An aircraft's propeller must sit above its motor, clear of the housing below. Design the spacer between them. Datum: top of the motor's bell, on the axis; mm.
- Motor: flat hub 22 across, a 4 diameter shaft end standing 5 up, two M3 threads 12 apart and 6.5 deep.
- Propeller: underside at z 19, hub 6 thick, with a 4 centre hole. Two M3 screws, 12 apart and square to the blades, come down through it and reach 6.2 below its underside.
- A clamp plate with a 4 bore lies on the propeller and must be centred too.
- The blades stand in line with the motor's two threads.
- Loads: 45 N up and 1.2 N m at 6,600 rpm; balance matters.
- A cover turns with it and leaves 27 across.
- Spray and damp; 240 a year.

Balance comes first at 6,600 rpm, so this is a turned part that centres on the shaft at one end and centres the propeller at the other. A 4 mm bore, 6.5 mm deep, fits over the shaft end. On top, a 3.96 mm stub rises 9 mm: 6 through the propeller and 3 into the clamp plate.

Two pairs of M3 screws share a 20 mm body by standing at right angles. The lower pair sits at the bottom of 6 mm counterbores, on a 7 mm foot, so 12 mm screws reach 5 mm into the bell. The upper pair has threads 7.5 mm deep for 6.2 mm of screw. About 4 mm of metal lies between the two pairs, and 1 mm outside each counterbore.

The foot widens to 23 mm and covers the bell's hub. 6061-T6 is ample for 1.2 N m, and anodising protects it from spray.

The part in OpenSCAD (millimetres):

```openscad
// Propeller adapter. Stands on the motor's bell and centres the propeller.

$fn = 96;
eps = 0.01;

SCREW_D = 3;
CLEAR = 3.4;
PITCH = 0.5;
RUN_OUT = 2;  // pitches of tap drill beyond a blind thread
COUNTERBORE_D = 6;
// propeller hub: 4 mm centre hole, M3 screws 12 apart
STUB_D = 4;
STUB_L = 5;
HUB_SCREW = 6;
ADAPTER_D = 20;
ADAPTER_FOOT_D = 23;
ADAPTER_FOOT_H = 7;
ADAPTER_H = 19;
ADAPTER_STUB = 9;
ADAPTER_THREAD = 7.5;

function tap_drill(d) = d - PITCH;
function drill_depth(thread) = thread + RUN_OUT * PITCH;

// A hole from z = 0 down, open at the top.
module hole_down(d, depth) {
    translate([0, 0, -depth]) cylinder(d = d, h = depth + eps);
}

// The room of a blind tapped hole, from z = 0 down.
module blind_thread(d, depth) {
    hole_down(d, depth);
    hole_down(tap_drill(d), drill_depth(depth));
}

EDGE = 0.4;
ALONG_BLADES = [[-HUB_SCREW, 0], [HUB_SCREW, 0]];
ACROSS_BLADES = [[0, -HUB_SCREW], [0, HUB_SCREW]];
STUB_R = STUB_D / 2 - 0.02;
ADAPTER_PROFILE = [
    [0, 0],
    [ADAPTER_FOOT_D / 2, 0],
    [ADAPTER_FOOT_D / 2, ADAPTER_FOOT_H],
    [ADAPTER_D / 2, ADAPTER_FOOT_H + 1.5],
    [ADAPTER_D / 2, ADAPTER_H],
    [STUB_R, ADAPTER_H],
    [STUB_R, ADAPTER_H + ADAPTER_STUB - EDGE],
    [STUB_R - EDGE, ADAPTER_H + ADAPTER_STUB],
    [0, ADAPTER_H + ADAPTER_STUB]
];
ADAPTER_PILOT = STUB_L + 1.5;

module adapter() {
    difference() {
        rotate_extrude() polygon(ADAPTER_PROFILE);

        // pilot hole with a chamfered mouth
        translate([0, 0, -eps]) {
            cylinder(d = STUB_D, h = ADAPTER_PILOT + eps);
            cylinder(r1 = STUB_D / 2 + EDGE + eps, r2 = STUB_D / 2, h = EDGE + eps);
        }

        translate([0, 0, ADAPTER_H]) {
            for (p = ALONG_BLADES) translate(p) {
                hole_down(CLEAR, ADAPTER_H + eps);
                hole_down(COUNTERBORE_D, ADAPTER_H - ADAPTER_FOOT_H);
            }
            for (p = ACROSS_BLADES) translate(p)
                blind_thread(SCREW_D, ADAPTER_THREAD);
        }
    }
}

adapter();
```
